When the taping machine's front door shuts, its free edge needs something to land on and its lock something to grip. The only thing nearby is the side wall of the reel recess, 2 mm steel, powder-coated after welding. Measure from that wall toward the door, and back from the cabinet's front.

The door is 638 mm high. Its free edge comes to 1 mm from the wall, and its rim ends 18 mm back. The lock's cam, 18 mm wide, turns in behind with its front face 21.6 mm back and its tip 8 mm from the wall. Near the door's top a safety switch takes up the space beyond 30 mm. Allow for someone tugging at the locked door with 100 N. We build 60 machines a year, one piece in each, for indoor use.

Door rim and cam leave 3.6 mm between them, and the stop has to fit in there. A flat strip of S235, 3 mm thick, leaves 0.6 mm for the coating and easy turning of the cam. It is laser-cut, needs no bend, and is welded by its long edge to the recess wall before coating.

It stands 20 mm out. The cam's tip stays 8 mm from the wall, so it grips 12 mm of the strip, and the safety switch is still 10 mm away.

The strip is 628 mm long, 5 mm short of the door at each end. The door therefore rests along nearly its whole edge, and the 1 mm gap beside it is covered from behind.

If a tug acts at the strip's outer edge and only the 18 mm under the cam carries it, the stress at the wall is 100 N x 20 mm / (18 x 3² / 6 mm³) = 74 N/mm², against a yield of 235.

The model, in CadQuery:

```python
"""Front door stop, drawn where it sits in the cabinet.

The origin is on the floor under the cabinet's middle; x runs right, y to the back, z up.
The recess wall's face toward the door lies at x = -220, the cabinet's front at y = -370.
"""

import cadquery as cq

CAB_Y = 370
DOOR_STOP_T = 3
OPENING_X, OPENING_Z = 440, (165, 807)
RECESS_X = (-218, OPENING_X)
RECESS_T = 2
DOOR_H = 638
DOOR_T = 18
DOOR_Z = sum(OPENING_Z) / 2

result = (
    cq.Workplane("XY")
    .box(20, DOOR_STOP_T, DOOR_H - 10)
    .translate((RECESS_X[0] - RECESS_T - 10, -(CAB_Y - DOOR_T - DOOR_STOP_T / 2), DOOR_Z))
)
```
